- What it does: closes the back of the box-section stick of a rock breaker's arm, from the heel corner past the pivot to the nose.
- Datum: the stick's pivot, x toward the nose.
- Side plates: 8 thick, inner faces 148 apart. Their back edge runs from a corner at (−235, 392), round an 88 radius about (−15, 12), into a hollow of 100 radius about (290, −40), then straight toward a 90 radius about (1330, 8).
- Front plate: runs up to the heel corner at one end. At the other it wraps the nose and runs on 30 along the back's straight.
- Bending: up to 80 kN m, reversing, with hammering. The box is never less than 223 deep where this acts.
- 40 needed each year, for outdoor use.

Bending puts this plate in tension and compression along its whole length, so I make it in one piece, with no cross seam at the pivot or the hollow. Its only butt joint is near the nose.

It is 8 mm S355, laser cut and rolled. With 8 mm all round, 80 kN m on a box 223 deep and 164 wide gives about 220 MPa, against a yield of 355.

The plate is 148 wide and lies between the sides, set in 4 from their edges. The step holds a fillet weld along each side.

It bends 99° round the pivot, where its inside radius is 76, and 36° the other way in the hollow. Both are many times the thickness, so it rolls cold. The blank is about 1,855 long. At the heel it stops about 20 short of the corner, so that it butts against the front plate's inner face.

The model, in CadQuery:

```python
"""Stick back."""

import cadquery as cq
from math import asin, atan2, cos, degrees, dist, radians, sin, tan

STICK_LENGTH = 1330
BOX_T = 8
CAP_TAIL = 30
STICK_HALF, STICK_INSET = 82, 4
STICK_HUB, STICK_WAIST, STICK_NOSE, STICK_CORNER = (-15, 12, 88), (290, -40, -100), (STICK_LENGTH, 8, 90), (-235, 392)
STICK_PLATE_W = 2 * (STICK_HALF - BOX_T)


def step(point, heading, ahead, left=0):
    c, s = cos(radians(heading)), sin(radians(heading))
    return (point[0] + ahead * c - left * s, point[1] + ahead * s + left * c)


def bearing(a, b):
    return degrees(atan2(b[1] - a[1], b[0] - a[0]))


def radius_of(item):
    return item[2] if len(item) > 2 else 0


def straights(run, inset=0):
    """The tangents between a run's corners and arcs, moved to the left by inset: (start, end, heading)."""
    found = []
    for a, b in zip(run, run[1:]):
        heading = bearing(a, b) - degrees(asin((radius_of(b) - radius_of(a)) / dist(a[:2], b[:2])))
        found.append((step(a, heading, 0, inset - radius_of(a)), step(b, heading, 0, inset - radius_of(b)), heading))
    return found


def turn_of(item, before, after):
    """Degrees that a run turns at one of its arcs; to the left is positive."""
    return (after - before) % 360 if item[2] > 0 else -((before - after) % 360)


def arc_middle(run, k, inset=0):
    """The middle of the arc at the k-th item of a run."""
    lines = straights(run, inset)
    before, heading = lines[k - 1][2], lines[k][2]
    return step(run[k], before + turn_of(run[k], before, heading) / 2, 0, inset - run[k][2])


def on_run(run, k, along, inset=0):
    """A point on the k-th straight of a run: along from its start, or back from its end if negative."""
    start, end, heading = straights(run, inset)[k]
    return step(start if along >= 0 else end, heading, along)


def smaller(item, by):
    return (*item[:2], item[2] - by)


STICK_EDGE = [STICK_CORNER, STICK_HUB, STICK_WAIST, STICK_NOSE, STICK_CORNER]
STICK_APEX = 180 - (straights(STICK_EDGE)[0][2] - straights(STICK_EDGE)[3][2]) % 360
STICK_SEAM = on_run(STICK_EDGE, 2, -CAP_TAIL, STICK_INSET)
STICK_BACK_RUN = [on_run(STICK_EDGE, 0, (STICK_INSET + BOX_T) / tan(radians(STICK_APEX / 2)), STICK_INSET),
                  smaller(STICK_HUB, STICK_INSET), smaller(STICK_WAIST, STICK_INSET), STICK_SEAM]
run = STICK_BACK_RUN
thickness = BOX_T
width = STICK_PLATE_W

outer, inner = straights(run), straights(run, thickness)

result = (
    cq.Workplane("XY")
    .moveTo(*outer[0][0])
    .lineTo(*outer[0][1])
    .threePointArc(arc_middle(run, 1), outer[1][0])
    .lineTo(*outer[1][1])
    .threePointArc(arc_middle(run, 2), outer[2][0])
    .lineTo(*outer[2][1])
    .lineTo(*inner[2][1])
    .lineTo(*inner[2][0])
    .threePointArc(arc_middle(run, 2, thickness), inner[1][1])
    .lineTo(*inner[1][0])
    .threePointArc(arc_middle(run, 1, thickness), inner[0][1])
    .lineTo(*inner[0][0])
    .close()
    .extrude(width / 2, both=True)
)
```
